A bench instrument stands on four feet, but its base is an open pan of 3 mm sheet, so something has to carry each foot down from the deck to the level of the pan's rim, 34.96 mm below the deck's underside. From above, an M6 stud fixed in the deck projects 13 mm; from below comes the foot, 32 mm across and 12 high, with an M6 stud of 10 mm. Each point carries up to 150 N when the machine rocks on two feet, and 80 N sideways at the foot's underside when it is dragged; 600 are needed a year.

The side force sets the width. It acts 47 mm below the deck, so the moment is 80 × 47 = 3.8 N m. A post 25 mm across, with 0.5 mm chamfers, bears on the sheet out to a radius of 12 mm. Its face starts to open at one side when the moment exceeds the stud's tension times 3.2 mm, about a quarter of that radius, so 1200 N of stud tension keeps the joint closed. The post is round and has no flats, so it is tightened with a strap wrench: 4 N m gives about 2100 N at a friction of 0.15, which is enough. The upright load is trivial for any metal.

I turn it from 6061 bar, 34.96 mm long. One 5 mm hole goes right through and serves as the tapping hole for both ends. Each thread is 15 mm deep, which takes the 13 mm stud above and the 10 mm one below without bottoming. Both ends are alike, so the post cannot be fitted upside down. Inside the pan it stays dry and out of sight, and I leave it bare.

The part in build123d (millimetres):

```python
"""Foot post."""

from build123d import *

X, Y, Z = Vector(1, 0, 0), Vector(0, 1, 0), Vector(0, 0, 1)
CUT = Mode.SUBTRACT
BASE_SHEET = 3.04
CORE = {2.5: 2.05, 3: 2.5, 4: 3.3, 5: 4.2, 6: 5, 6.35: 5.5, 8: 7, 10: 9, 12: 11, 16: 14.5}
BASE_H = 38
POST_D = 25
POST_L = BASE_H - BASE_SHEET
POST_THREAD = 15
POST_CHAMFER = 0.5


def frame(point, z_dir=Z, x_dir=None):
    z_dir = Vector(z_dir)
    return Plane(origin=point, z_dir=z_dir, x_dir=x_dir or (Y if abs(z_dir.X) > 0.9 else X))


def shape(*corners):
    """A polygon; a third number rounds that corner."""
    with BuildSketch() as sketch:
        Polygon(*[c[:2] for c in corners], align=None)
        for u, v, *radius in corners:
            if radius and radius[0]:
                fillet(sketch.vertices().sort_by_distance((u, v, 0))[0], radius[0])
    return sketch.sketch


def lathe(profile, points=((0, 0, 0),), along=Z, mode=Mode.ADD):
    """Revolves (radius, height) corners about an axis through each point."""
    with BuildPart() as turned:
        revolve(Plane.XZ * shape(*profile), Axis.Z)
    with Locations(*[frame(p, along) for p in points]):
        add(turned.part, mode=mode)


def rod(points, along, d, length, mode=Mode.ADD):
    with Locations(*[frame(p, along) for p in points]):
        Cylinder(d / 2, length, align=(Align.CENTER, Align.CENTER, Align.MIN), mode=mode)


def drill(points, along, d, depth):
    rod(points, along, d, depth, CUT)


with BuildPart() as post:
    r = POST_D / 2
    lathe([(CORE[6] / 2, 0), (r - POST_CHAMFER, 0), (r, POST_CHAMFER), (r, POST_L - POST_CHAMFER), (r - POST_CHAMFER, POST_L), (CORE[6] / 2, POST_L)])
    drill([(0, 0, 0)], Z, 6, POST_THREAD)
    drill([(0, 0, POST_L)], -Z, 6, POST_THREAD)

result = post.part
```
